- Pivot of a small drop-down hatch on an animal trap. It must not work its way out.
- Datum: the middle of the hinge.
- It passes through four sheet knuckles with 3.3 mm bores: two on the frame, centred at ±16.25 mm, and two on the hatch, centred at ±36.25 mm. The outermost faces are at ±46 mm.
- A spring coil of 3.7 mm bore sits on it at the middle.
- It goes in from one end, after knuckles and spring are lined up.
- The frame behind it ends 68 mm each side of the datum. Its face is 1.65 mm behind the pin's axis.
- Load: 50 N on the hatch, at worst right at the hinge. The hatch swings 104°.
- Wet and muddy; 30,000 a year.

S235 mild steel wire, 3 mm, is soft enough to flatten and bend cold and strong enough for the load: 25 N a side over the 20 mm between knuckle centres is 500 N mm, or 189 MPa, against a yield point of 235 MPa.

The pin is held by its own ends. One is flattened on the wire former, the other is bent once the pin is through the knuckles, so no clip or head is needed. The flat is 1.2 mm thick and 5.9 mm wide, and can't enter a 3.3 mm bore.

A second flat couldn't be made in place: the frame lies only 0.15 mm behind the round wire and runs 9 mm past its tip, so no jaw gets behind it. So that end stays round, and once through the knuckles its last 13 mm are bent square down along the frame's face, with an inside radius of 3 mm. The leg reaches about 10 mm below the axis, and holds the pin as a flat would.

The pin is 112.5 mm long as it goes in, and 105.5 mm once bent. Its flat is 4 mm long and blends into about 92 mm of straight round wire, which just spans the knuckles. It stays loose in the bores with 0.3 mm of play, so some dirt won't seize it. Zinc plating protects it.

The part in CadQuery (millimetres):

```python
"""Hinge pin. z runs along it from the tip of its flat, which lies at -53.5 mm from the middle of the hinge; y is up, and x points at the frame."""

import cadquery as cq

COINED_T, COINED_W = 0.4, 1.96  # a flattened end, in diameters of its wire
PIN_D = 3
PIN_FROM = -53.5
PIN_TO = 59  # tip of the wire before its end is bent
PIN_FLAT = 4
BEND_L = 13  # the end that is bent down, as no jaw gets behind it to flatten it
BEND_R = 4.5  # to the middle of the wire
LEG_L = 5.93  # straight rest of that end; the bend takes 7.07 mm


def flatten(wire, tip, d, length):
    """Takes the round end off the wire, and puts the coined end in its place."""
    round_end = cq.Workplane(tip).circle(d).extrude(length + 1.2 * d)
    flat = cq.Workplane(tip).rect(COINED_T * d, COINED_W * d).extrude(length)
    neck = (
        cq.Workplane(tip)
        .workplane(offset=length)
        .rect(COINED_T * d, COINED_W * d)
        .workplane(offset=1.2 * d)
        .circle(d / 2)
        .loft()
    )
    return wire.cut(round_end).union(flat.union(neck))


bent = True  # False gives the pin as it goes in

length = PIN_TO - PIN_FROM
straight = length - BEND_L if bent else length
pin = cq.Workplane("XY").circle(PIN_D / 2).extrude(straight)
pin = flatten(pin, cq.Plane.XY(), PIN_D, PIN_FLAT)
if bent:
    bend = (
        cq.Workplane("XY", origin=(0, 0, straight))
        .circle(PIN_D / 2)
        .revolve(90, (0, -BEND_R, 0), (1, -BEND_R, 0))
    )
    leg = cq.Workplane("XZ", origin=(0, -BEND_R, straight + BEND_R)).circle(PIN_D / 2).extrude(LEG_L)
    pin = pin.union(bend).union(leg)

result = pin
```
